A 2,000 A breaker collects the output of a wind or solar cluster at 690 V. This conductor links its lower L3 terminal with the L3 busbar, below and behind. 300 a year.

- Datum: the middle of the terminal's two holes, on its underside; y to the rear, z up.
- Terminal: 60 wide, 15 thick, from the breaker's back at y −33 to y 22. Holes for M12 at x ±15.
- L3 busbar: 80 × 10, along x, rear face at y 152, middle at z −451. Holes for M12 lie 20 left and 20 below that middle, and 20 right and 20 above.
- The L1 and L2 busbars, also 80 high, cross in front: rear faces at y 52 and 102, middles at z −251 and −351.
- The next pole, with a like conductor, is 95 away. Keep 14 mm of air between phases.
- Current: 1,339 A steady, 44 kA peak in a fault.

The current asks for section and the next pole limits width. A bar of 80 × 10 mm carries 1,339 / 800 = 1.7 A/mm², and 2.5 across the two terminal holes. On poles 95 apart it leaves 15 mm of air, where 14 is needed.

One right-angle bend does the job. The upper leg lies under the terminal and runs back above the other busbars. The lower leg drops 50 mm behind L2's bar and laps the full 80 mm height of L3's. The inside radius is 12 mm.

In a fault, neighbouring risers push each other with at most 2 × 10⁻⁷ × 44,000² / 0.095 = 4.1 kN/m. Between the upper legs that acts along the 80 mm width. Even over both legs, 603 mm, it gives about 4.1 × 603² / 8 / 10,667 = 17 MPa. L2's lower leg stands 50 mm further forward, so part of its push, 2 × 10⁻⁷ × 44,000² × 0.05 / (0.095² + 0.05²) = 1.7 kN/m, bends this lower leg through its 10 mm thickness. Over 446 mm that gives about 1.7 × 446² / 8 / 1,333 = 32 MPa. Together they make 49 MPa, and half-hard copper yields at about 200, so no support is needed between the ends.

It is laser-cut from copper ETP with its four 13.5 mm holes, then folded.

The part in CadQuery (millimetres):

```python
"""Bus riser L3."""

import cadquery as cq


def row(count, pitch, middle=0):
    return [middle + (k - (count - 1) / 2) * pitch for k in range(count)]


CLEAR = {4: 4.5, 5: 5.5, 6: 6.6, 8: 9, 10: 11, 12: 13.5, 14: 15.5, 16: 17.5}
BAR_W = 80
BAR_T = 10
LAP = [(u, v) for u in row(2, 40) for v in row(2, 40)]  # bar end 80, DIN 43673
BUSBARS = [(400, 930), (450, 830), (500, 730)]  # front face and middle of L1, L2, L3
MAIN_PAD_Z = (1181, 1293)
MAIN_PAD_Y = 358
MAIN_PAD_HOLES = row(2, 30)
BEND_R = 12  # inside radius

k = 2

y, z = BUSBARS[k][0] + BAR_T - MAIN_PAD_Y, BUSBARS[k][1] - MAIN_PAD_Z[0]
end = z - BAR_W / 2

part = (
    cq.Workplane("YZ")
    .polyline([(-22, -BAR_T), (y, -BAR_T), (y, end), (y + BAR_T, end), (y + BAR_T, 0), (-22, 0)])
    .close()
    .extrude(BAR_W / 2, both=True)
    .edges(cq.selectors.NearestToPointSelector((0, y, -BAR_T)))
    .fillet(BEND_R)
    .edges(cq.selectors.NearestToPointSelector((0, y + BAR_T, 0)))
    .fillet(BEND_R + BAR_T)
)

main_pad_holes = (
    cq.Workplane("XY")
    .pushPoints([(x, 0) for x in MAIN_PAD_HOLES])
    .circle(CLEAR[12] / 2)
    .extrude(-BAR_T)
)
lap_holes = (
    cq.Workplane("XZ", origin=(0, y, z))
    .pushPoints(LAP[::3])
    .circle(CLEAR[12] / 2)
    .extrude(-BAR_T)
)

result = part.cut(main_pad_holes).cut(lap_holes)
```
